A hand crank's arm, an 8 mm thick and 25 mm wide bar of structural steel, needs a hub to join it to a 20 mm shaft. The shaft ends in a 13.8 mm square, 21 mm long, behind which it is round again; the arm lies across the hub's outer end and stays on it for good, while the hub must come off the shaft for transport. Up to 52 N m passes through in both directions of turning, in a workshop where the crank gets knocked about, and 600 are made a year.

Because the arm never comes off, the hub is welded to it, and that calls for a weldable steel: S235, turned to 28 mm diameter and 22 mm long. The 28 mm face stands 1.5 mm proud of the bar on each side.

A 14 mm square hole drives without a key and slides over the shaft's 13.8 mm square. It is bored to 14.5 mm first, so the broach cuts little more than the corners. At those corners 4.1 mm of wall remains. The hub is 1 mm longer than the shaft's square, so it meets the round shoulder before the shaft can touch the arm.

One M5 set screw, 9 mm from the inner end, presses on a flat of the square. It takes up the 0.2 mm of play and keeps the crank on; slackening it frees the hub. Knocks and turning both ways would work a dry screw loose, so it goes in with medium-strength thread locker, a fresh drop each time the crank is put back. Opposite the flat the wall is about 7 mm thick, enough for a 6 mm long screw. Paint goes on after welding.

The part in CadQuery (millimetres):

```python
"""Crank hub."""

import cadquery as cq

EDGE = 0.5
HUB_D = 28
HUB_L = 22
SQUARE = 14
SQUARE_PILOT = 14.5
HUB_SCREW = 9
HUB_M = 5

pilot = cq.Workplane("XY").circle(SQUARE_PILOT / 2).extrude(HUB_L)
square = cq.Workplane("XY").rect(SQUARE, SQUARE).extrude(HUB_L)
screw = cq.Workplane("XZ", origin=(0, 0, HUB_SCREW)).circle(HUB_M / 2).extrude(HUB_D)

hub = (
    cq.Workplane("XY")
    .circle(HUB_D / 2)
    .extrude(HUB_L)
    .edges("%CIRCLE")
    .chamfer(EDGE)
    .cut(pilot)
    .cut(square)
    .cut(screw)
)

result = hub
```
